- Guides the tail of a square tube that slides inside a larger one, in a robot's telescopic boom. One button sits on each of the four sides.
- Inner tube: 60 mm outside, 4 mm wall, with a 20 mm hole in the middle of each side.
- Outer tube: 72 mm inside, bare or painted aluminium.
- A 0.5 mm shim washer goes under each button; other thicknesses take up the tubes' tolerance. Wanted play: 0.15 mm a side.
- A cylinder lies inside the inner tube, so nothing may stand out of the wall's inner face.
- A cable slot in the outer tube begins 15.5 mm from the middle line.
- Load: up to 1.8 kN on one button. Stroke 390 mm at 30 mm/s, no regular grease.
- 80 a year, and some spares.

This is a dry bearing that wears instead of the tubes, so I turn it from acetal, which slides on aluminium without grease.

The gap between the tubes is 6 mm a side. Less the 0.5 mm shim and 0.15 mm of play, that leaves a head 5.35 mm high. The head is 26 mm across, so it passes the cable slot with 2.5 mm to spare. Inside its 0.5 mm chamfer the sliding face is 25 mm across, and 1.8 kN presses on it with 1,800 / 491 = 3.7 MPa, which is moderate for acetal at this slow speed. The chamfer also keeps the edge from digging in.

A spigot of 20.05 mm is pressed into the 20 mm hole. It is 4 mm long, of which the shim takes 0.5, so it ends 0.5 mm short of the wall's inner face and clears the cylinder. No screw is needed, because the outer tube keeps the button in its hole. To change the play, the fitter pulls it out and swaps the shim.

The model, in FreeCAD:

```python
"""Slide button."""

import FreeCAD as App
import Part
from FreeCAD import Vector

BOOM_WALL = 4
PAD_T = 5.35

stem = Part.makeCylinder(20.05 / 2, BOOM_WALL, Vector(0, 0, -BOOM_WALL))
stem = stem.makeChamfer(0.6, [e for e in stem.Edges if abs(e.CenterOfMass.z + BOOM_WALL) < 1e-4])

pad = Part.makeCylinder(26 / 2, PAD_T)
pad = pad.makeChamfer(0.5, [e for e in pad.Edges if abs(e.CenterOfMass.z - PAD_T) < 1e-4])

result = stem.fuse(pad).removeSplitter()
Part.show(result)
```
